- Closes the lower end of a hollow door leaf and turns on the lower hinge pin.
- Datum: the hinge axis at the leaf's foot.
- Leaf: 3 mm ABS, open at the back. It is rolled round the axis to a 20 mm outside radius. Its front face lies 20 mm ahead of the axis, and its free edge 127.1 mm to the side, with a 6 mm outside corner.
- Pin: 8 mm stainless steel, through a flanged bush in the floor. The cap rests on the bush's 15 mm flange. The pin's head lies under the bush, and a 12 mm clip holds the pin above the cap, 12.3 mm above the leaf's foot.
- The leaf weighs 0.7 kg. Somebody may pull at the open door with 100 N.
- It swings 100 degrees, a few dozen times a day, indoors.
- 400 a year.

The leaf is ABS, so the cap is too: a solvent weld then joins them without screws through the door's face. It is a flat outline with one hole, cut on a router from 12 mm sheet, and needs no tool.

The outline keeps 0.2 mm inside the leaf for the joint. It has a 16.8 mm radius round the hinge, a straight body ending 123.9 mm from the axis, and 3 mm corners to suit the leaf's inner radius. The body is 33.6 mm wide, as wide as the round end, so there is solid material all round the pin.

The 12 mm thickness gives the weld its height and the pin its bearing length. A 100 N pull presses on 8 × 12 mm, about 1 MPa. The hole is 8.1 mm, so the leaf turns freely without rattling.

The model, in OpenSCAD:

```openscad
// Door bottom cap. The origin lies on the hinge axis at half the cap's thickness; the leaf's foot is at z = -6.

$fn = 96;

WALL = 3;
BOND = 0.2;  // glue line
HINGE_X = 129;
DOOR_R = 20;
DOOR_GAP = 1.9;
CAP_T = 12;
CAP_R = DOOR_R - WALL - BOND;
PIN_EYE = 8.1;
LEAF_EDGE = DOOR_GAP - HINGE_X;
eps = 0.01;

module cap_outline() {
    hull() {
        for (side = [-1, 1])
            translate([LEAF_EDGE + WALL + BOND + WALL, side * (CAP_R - WALL)])
                circle(r = WALL);
        circle(r = CAP_R);
    }
}

module bottom_cap() {
    difference() {
        linear_extrude(height = CAP_T, center = true)
            cap_outline();
        cylinder(h = CAP_T + 2 * eps, d = PIN_EYE, center = true);
    }
}

bottom_cap();
```
